This carrier holds 3 kg of electrics and slides into a machine's base from the rear, between guides 361 mm apart, on ledges 8 mm above the floor. Origin: midway between the guides, on the line of two front pillars at x ±162, whose 3.6 mm necks must catch it. M4 screws hold the rear at (±162, 600).

Units, with centres and fixings:
- drivers (-115; 85, 215, 355, 485), M4 at y ±56
- controller (35, 55), M4 ±80, ±35
- 36 V supply (105, 435), M4 ±25, ±75, threaded in its base, screws at most 4 deep
- 24 V supply (115, 222), M3 ±38.5, ±52.5, likewise, at most 2 deep
- circuit board (-5, 195), M3 ±45, ±30, 10 above the carrier's underside
- relay (-5, 370) and filter (-5, 485), M4 at x ±30
- terminal strip (-30, 285), M3 at x ±20
- earth (-45, 528), M4

Sixty a year, indoors.

Everything should be wired on the bench and then pushed in as one drawer. I choose 1.5 mm galvanised sheet, laser cut: it needs no paint, so metal cases and the earth stud touch bare zinc. Two lips, 14 high, stiffen the long sides and run along the guides; at 360 wide, the tray has 0.5 of play at each.

At the front, two open slots narrow from 10 to 4.2 mm. They find the pillars' necks by themselves, so only the two rear screws need a tool.

The sheet is too thin for threads. Units screwed from above get clinch nuts pressed in from below, and the board gets 10 mm standoffs. Both supplies have threads of their own, so their screws go in from below before the tray is fitted; the 8 mm under it leaves room for the heads. A longer screw could touch live parts inside, so they are M4 x 6 and M3 x 4, on lock rings 1.2 and 1 thick: through the sheet they reach 3.3 and 1.5 deep.

The model, in CadQuery:

```python
"""Electrical tray. The brief's origin lies at x -210, y 100 here; z is 0 at the tray's underside."""

import cadquery as cq

CLEAR = {3: 3.4, 4: 4.5, 5: 5.5, 6: 6.6, 8: 9, 12: 13.5}
CLINCH_HOLE, STANDOFF_HOLE, STUD_HOLE = {3: 4.2, 4: 5.4, 5: 6.4}, {3: 4.2, 4: 7.1}, 4
THIN = 1.5
TRAY_X = (-390, -30)
TRAY_Y = (90, 710)
TRAY_LIP = 14
TRAY_KEYS, TRAY_SCREWS = [[(x, y) for x in (TRAY_X[0] + 18, TRAY_X[1] - 18)] for y in (TRAY_Y[0] + 10, TRAY_Y[1] - 10)]
DRIVER_AT, DRIVER_HOLES = [(-325, y) for y in (585, 455, 315, 185)], [(0, -56), (0, 56)]  # from the rear: the drivers of the machine's left Y, right Y, Z and X motors
CONTROLLER_AT, CONTROLLER_HOLES = (-175, 155), [(x, y) for x in (-80, 80) for y in (-35, 35)]
MOTOR_SUPPLY = dict(at=(-105, 535), long=215, wide=115, holes=[(x, y) for x in (-75, 75) for y in (-25, 25)], m=4, deep=4, ways=9)
LOGIC_SUPPLY = dict(at=(-95, 322), long=129, wide=97, holes=[(x, y) for x in (-52.5, 52.5) for y in (-38.5, 38.5)], m=3, deep=2, ways=7)
RELAY_AT, FILTER_AT, EAR_HOLES = (-215, 470), (-215, 585), [(-30, 0), (30, 0)]
STRIP_AT, STRIP_HOLES = (-240, 385), [(-20, 0), (20, 0)]
BOARD_AT = (-215, 295)
BOARD_HOLES = [(x, y) for x in (-45, 45) for y in (-30, 30)]
TRAY_STUD = (-255, 628)


def about(centres, pattern):
    return [(x + a, y + b) for x, y in centres for a, b in pattern]


def both(half):
    """A symmetric outline from its right half."""
    return [*half, *[(-x, y) for x, y in half[::-1]]]


def drill(points, d):
    return cq.Workplane("XY").pushPoints(points).circle(d / 2).extrude(THIN)


TRAY_M4 = about(DRIVER_AT, DRIVER_HOLES) + about([CONTROLLER_AT], CONTROLLER_HOLES) + about([RELAY_AT, FILTER_AT], EAR_HOLES)


def supply_screws(supply):
    """Its holes in the tray: it stands with its terminals to the front."""
    return about([supply["at"]], [(y, -x) for x, y in supply["holes"]])


(left, right), (front, rear) = TRAY_X, TRAY_Y
inside = (
    cq.Workplane("XY", origin=(left + THIN, front, THIN))
    .box(right - left - 2 * THIN, rear - front, TRAY_LIP, centered=False)
    .edges("|Y and <Z")
    .fillet(THIN)
)
tray = (
    cq.Workplane("XY", origin=(left, front, 0))
    .box(right - left, rear - front, TRAY_LIP, centered=False)
    .edges("|Y and <Z")
    .fillet(2 * THIN)
    .cut(inside)
)
for key in TRAY_KEYS:  # open slots with a lead-in
    tray = tray.cut(cq.Workplane("XY").polyline(about([key], both([(5, -10), (2.1, -5), (2.1, 4)]))).close().extrude(THIN))

result = (
    tray.cut(drill(TRAY_SCREWS + supply_screws(MOTOR_SUPPLY), CLEAR[4]))
    .cut(drill(supply_screws(LOGIC_SUPPLY), CLEAR[3]))
    .cut(drill(about([BOARD_AT], BOARD_HOLES), STANDOFF_HOLE[3]))
    .cut(drill(TRAY_M4, CLINCH_HOLE[4]))
    .cut(drill(about([STRIP_AT], STRIP_HOLES), CLINCH_HOLE[3]))
    .cut(drill([TRAY_STUD], STUD_HOLE))
)
```
